- Job: pass a servo motor's torque to the large wheel that turns a robot on its base.
- Wheel: 110 teeth, module 2.5, 20° pressure angle, 25 mm wide, of steel tempered to 30 HRC. Centre distance 165 mm.
- Motor shaft: 24 mm, with an 8 mm key standing 3 mm proud. It reaches 29 mm beyond its collar and has an M8 thread in its end. The wheel's faces lie 4 and 29 mm from the collar.
- Torque on the shaft: 21 N m for long periods, 53 N m in starts and stops, both ways.
- Play in the mesh: about 0.1 mm at the teeth, for accurate positioning.
- Runs in oil at up to 3,100 rpm.
- The maker can hob teeth but cannot grind them after hardening.
- 800 a year.

Centre distance and wheel fix the count: 2 × 165 / 2.5 − 110 = 22 teeth.

Hardening after cutting would distort teeth that nobody here can grind. So 42CrMo4 is bought already tempered to 30 HRC, turned, ground in the bore, and finish-hobbed last on that bore. The teeth then run true to the shaft.

The steady tooth force is 21.2 N m / 27.5 mm = 770 N. With a load factor of 1.5, the flank pressure is 475 × √(1.5 × 770 × 1.2 / (25 × 55)) = 480 MPa. At the peak it is 760, of the 790 that this steel bears.

The pinion is 30 mm wide. It covers the whole wheel, and stands 1 mm past the shaft's end, so the end washer clamps the gear and not the shaft. Between the keyway's corners and the roots of the teeth 8.5 mm of metal remains. The teeth are thinned by 0.05 mm, half of the allowed play.

CAD program (FreeCAD, mm):

```python
"""Axis 1 pinion."""

import math
import FreeCAD as App
import Part
from FreeCAD import Vector

MODULE, TEETH, WIDTH = 2.5, 22, 30
BORE, KEY = 24, 8
KEY_PROUD = 3  # DIN 6885
BACKLASH = 0.04  # of a mesh, in modules: 0.1 mm at the teeth of this pinion and its wheel, half of it taken from each
EDGE = 0.3


def polar(radius, degrees):
    return Vector(radius * math.cos(math.radians(degrees)), radius * math.sin(math.radians(degrees)), 0)


def teeth_outline():
    """Involute teeth of 20 degrees, with a gap on +x."""
    pitch = MODULE * TEETH / 2
    base, root, tip = pitch * math.cos(math.radians(20)), pitch - 1.25 * MODULE, pitch + MODULE
    start = max(base + 0.1, root + 0.45 * MODULE)

    def half_gap(r):
        angle = math.acos(base / r)
        return math.degrees(math.pi / 2 / TEETH + BACKLASH * MODULE / 4 / pitch + math.tan(angle) - angle - math.tan(math.radians(20)) + math.radians(20))

    floor = math.degrees(0.22 * MODULE / root)
    flank = [(r, half_gap(r)) for r in (start, (start + pitch) / 2, pitch, (pitch + tip) / 2, tip)]
    foot = [(root, floor), (root + 0.15 * MODULE, floor + 0.62 * (flank[0][1] - floor)), flank[0]]
    edges = []
    for k in range(TEETH):
        middle = 360 * k / TEETH
        for side in (1, -1):
            for arc in (foot, flank[:3], flank[2:]):
                edges.append(Part.Arc(*[polar(r, middle + side * a) for r, a in arc]).toShape())
        edges.append(Part.makeLine(polar(root, middle - floor), polar(root, middle + floor)))
        edges.append(Part.makeLine(polar(tip, middle + flank[-1][1]), polar(tip, middle + 360 / TEETH - flank[-1][1])))
    return Part.Face(Part.Wire(Part.sortEdges(edges)[0]))


gear = teeth_outline().extrude(Vector(0, 0, WIDTH))

# bore, with its edges chamfered
r = BORE / 2
profile = Part.makePolygon([
    Vector(0, 0, 0),
    Vector(r + EDGE, 0, 0),
    Vector(r, 0, EDGE),
    Vector(r, 0, WIDTH - EDGE),
    Vector(r + EDGE, 0, WIDTH),
    Vector(0, 0, WIDTH),
    Vector(0, 0, 0),
])
bore = Part.Face(profile).revolve(Vector(0, 0, 0), Vector(0, 0, 1), 360)
gear = gear.cut(bore)

# keyway
keyway_top = BORE / 2 + KEY_PROUD + 0.3
keyway = Part.makeBox(keyway_top, KEY, WIDTH, Vector(0, -KEY / 2, 0))
gear = gear.cut(keyway)

result = gear
Part.show(result)
```
